A camera hangs beside a robot's hand, and this bracket holds it. Measure y outward from the hand's axis and heights down from its upper joint face.

The hand has a flat at y = 38.5, with M3 threads at x = ±8, 25 down, and a 7 mm cable hole at x = 0, 20 down. Below 36 down, a light ring bulges to y = 40.

The camera's top face lies 40 down, centred on y = 76, with M3 threads at x = ±10 and a plug in its middle that needs a 14 mm opening. Two 8 mm posts with M4 threads hang from the same level at x = 0, y = 56.5 and 95.5. Two pillars with M3 studs 6 mm long stand on top at x = ±10, y = 84.

A cover closes round the bracket with an opening 33 mm wide at the top, 12 down, and 36 mm wide at 40 down; leave room for a seal. The load is about 0.2 kg, stopped at 10 g. 800 a year.

An angle-shaped block does the job: a neck against the hand and a shelf over the camera. It is milled from aluminium bar, since 800 a year of a simple outline does not pay for a casting tool.

The neck is 30 mm wide and its top lies 14 down, which leaves a gap for the seal on three sides. It is 14 mm deep, with two clearance holes for M3 and the 7 mm cable hole through it. Its foot ends 34 down. From there the shelf starts at y = 41.5, so it passes the light ring with 1.5 mm to spare.

The shelf is 6 mm thick, from 34 to 40 down, and ends at y = 100. The load is only 20 N and gives under 3 MPa at the first post hole; the thickness gives the pillars' M3 studs a full thread. The camera and posts hang from clearance holes, with screws from above. The 14 mm opening leaves the camera's plug free.

The part in CadQuery (millimetres):

```python
"""Camera carrier. The origin is on the hand's axis at its upper joint face; outward is -y here, and down is -z."""

import cadquery as cq

CLEAR = {2: 2.4, 3: 3.4, 4: 4.5, 5: 5.5, 6: 6.6, 8: 9, 10: 11, 12: 13}
NECK_Y, NECK_W, NECK_T, NECK_TOP, NECK_LOW = -38.5, 30, 14, -14, -34
NECK_HOLE_Z, NECK_HOLE, NECK_SCREW_X, NECK_SCREW_Z, NECK_RELIEF, SHELF_END = -20, 7, 8, -25, 3, -100
POD_Y = -76
POD_SEAM = -40
CAMERA_SCREW_X = 10
CAMERA_POST_R = 19.5
COVER_POST_Y = POD_Y - 8


def carrier_outline():
    back = NECK_Y - NECK_T
    return [(NECK_Y, NECK_TOP), (back, NECK_TOP), (back, NECK_LOW), (SHELF_END, NECK_LOW), (SHELF_END, POD_SEAM), (NECK_Y - NECK_RELIEF, POD_SEAM), (NECK_Y - NECK_RELIEF, NECK_LOW), (NECK_Y, NECK_LOW)]


neck_back = cq.Workplane("XZ", origin=(0, NECK_Y - NECK_T, 0))
shelf_top = cq.Workplane("XY", origin=(0, 0, NECK_LOW))

carrier = (
    cq.Workplane("YZ")
    .polyline(carrier_outline())
    .close()
    .extrude(NECK_W / 2, both=True)
)

carrier = (
    carrier.copyWorkplane(neck_back)
    .pushPoints([(-NECK_SCREW_X, NECK_SCREW_Z), (NECK_SCREW_X, NECK_SCREW_Z)])
    .hole(CLEAR[3])
    .pushPoints([(0, NECK_HOLE_Z)])
    .hole(NECK_HOLE)
)

carrier = (
    carrier.copyWorkplane(shelf_top)
    .pushPoints([(-CAMERA_SCREW_X, POD_Y), (CAMERA_SCREW_X, POD_Y)])
    .hole(CLEAR[3])
    .pushPoints([(0, POD_Y)])
    .hole(14)
    .pushPoints([(0, POD_Y - CAMERA_POST_R), (0, POD_Y + CAMERA_POST_R)])
    .hole(CLEAR[4])
    .pushPoints([(-CAMERA_SCREW_X, COVER_POST_Y), (CAMERA_SCREW_X, COVER_POST_Y)])
    .hole(3)  # tapped
)

result = carrier
```
